A wire cutter in a stator winding machine has a steel ram that slides in an open-topped channel. We need a lid for it that keeps the ram down and clipped wire out.

The hardened guide is 34 mm wide and 90 mm long. Its channel is 20 mm wide, in the middle of the width, and 12 mm deep; the ram is 11.92 mm high. From the cylinder end, the first 64 mm can be covered. From 64 to 78 mm the top must stay open, because the enamelled wire enters there. A bracket's wall rises directly at the cylinder end.

Screw holes for M3 pass down through the guide, 3.5 and 30.5 mm from its left side and 8 and 34 mm from the cylinder end.

The cylinder pushes the ram with up to 480 N, and the wire resists at most 5.4 mm off the ram's axis. Over 45 mm of guided length that lifts the ram with about 58 N. Plan for 120 a year.

A flat plate is enough, as the guide already has the depth that the ram needs. It is laser-cut from 2 mm stainless steel 304, which needs no coating that the ram could rub off.

The plate is 34 mm wide, flush with the guide, and 63.5 mm long. It starts 0.5 mm from the bracket's wall and ends exactly where the wire's opening begins.

Only the screws hold the plate down against the ram. The worst place for the 58 N is the edge at the wire's opening, 30 mm beyond the nearest screws, where the plate bends like a cantilever. Between and beside the two holes, 34 - 2 x 3.4 = 27.2 mm of its width carry the load, so the stress is about 58 x 30 / (27.2 x 2² / 6) = 96 MPa. That is less than half of the 205 MPa or so at which 304 yields.

Four 3.4 mm holes match those in the guide, so the same M3 screws hold cover and guide. After cutting, the plate is tumbled, because a burr at the opening would scrape the wire's enamel. The corners have a 1 mm radius.

The part in FreeCAD (millimetres):

```python
"""Guide cover. x = 0 lies 20 mm from the guide's left side, y = 0 is its cylinder end and z = 0 its top."""

import FreeCAD as App
import Part
from FreeCAD import Vector

CLEARANCE = {3: 3.4, 4: 4.5, 5: 5.5, 6: 6.6, 8: 9, 10: 11, 12: 13.5}
GUIDE_XS = (-20, 14)
ANVIL_Y = 78
GUIDE_SCREWS, GUIDE_COVER_T = ((-16.5, 10.5), (8, 34)), 2
WIRE_GAP = 14

y0, y1 = 0.5, ANVIL_Y - WIRE_GAP
piece = Part.makeBox(GUIDE_XS[1] - GUIDE_XS[0], y1 - y0, GUIDE_COVER_T, Vector(GUIDE_XS[0], y0, 0))
corners = [e for e in piece.Edges if abs(e.CenterOfMass.z - GUIDE_COVER_T / 2) < 1e-6]
piece = piece.makeFillet(1, corners)

xs, ys = GUIDE_SCREWS
holes = [
    Part.makeCylinder(CLEARANCE[3] / 2, GUIDE_COVER_T + 2, Vector(x, y, -1))
    for x in xs
    for y in ys
]
piece = piece.cut(holes)

result = piece
Part.show(result)
```
